Two chip hoses of a router enter a flat box on its head, and one pipe leaves through the top. This piece is that top.

The box is a sheet tray, 275 from back to front and 580 across, open at the top. Upright sheets close its two ends. The lid lies on the tray's edges and is welded to the tray and the end sheets.

The pipe's collar has an outside diameter of 200 and a 2 mm wall. It is welded on upright, 165 toward the machine's front from the middle of the 580, and 135 from the edge nearest the motors.

Suction is estimated at up to 3.6 kPa. Chips rush past, and nothing may catch them. When the head accelerates, the pipe and its gate tilt the collar with 10 N m. Spare weight is unwelcome. 80 a year.

Suction tries to pull this panel in, which sets the thickness. As an unpierced plate held at its edges, 275 x 580, it sees about 0.61 x 0.0036 x 275² / 1.9² = 46 MPa and sinks some 1.6 mm. The pipe's tilt adds about 10,000 / (π x 100²) x 40 x 6 / 1.9² = 21 MPa beside the collar. Sheet of 1.9 mm is therefore enough, and it can still be welded without burning through. The piece weighs 1.9 kg.

It is a flat DC01 blank, laser-cut to the tray's outline and painted with the frame. It has no flanges, since the welded tray and end sheets already stiffen its edges.

The one opening is 196 mm, the collar's bore and not its outside. The collar's wall stands on the sheet and is welded from outside, and there is no ledge in the air's way where chips could lodge.

The part in build123d (millimetres):

```python
"""Dust box lid.

The origin is on the top face, in the middle of the 580 and in line with the collar's axis, 135 from the edge nearest the motors.
X runs away from the motors, -Y toward the machine's front and Z up."""

from build123d import *

GAUGE_14 = 1.9
UP = (0, 0, 0)
CARRIAGE_W = 580
CROWN_END = 720
PLENUM_BACK = 445
DUCT_X = 580
DUCT_D = 200
COLLAR_WALL = 2
UNIT_Y = 165  # from the middle of the 580 to the collar's axis


def block(x0, x1, y0, y1, z0, z1, mode=Mode.ADD):
    with Locations(((x0 + x1) / 2, (y0 + y1) / 2, (z0 + z1) / 2)):
        Box(abs(x1 - x0), abs(y1 - y0), abs(z1 - z0), mode=mode)


def holes(points, facing, d, depth):
    with Locations(*[Location(p, facing) for p in points]):
        Cylinder(d / 2, depth, align=(Align.CENTER, Align.CENTER, Align.MAX), mode=Mode.SUBTRACT)


with BuildPart() as lid:
    block(PLENUM_BACK - DUCT_X, CROWN_END - DUCT_X, -CARRIAGE_W / 2, CARRIAGE_W / 2, -GAUGE_14, 0)
    holes([(0, -UNIT_Y, 0)], UP, DUCT_D - 2 * COLLAR_WALL, GAUGE_14)

result = lid.part
```
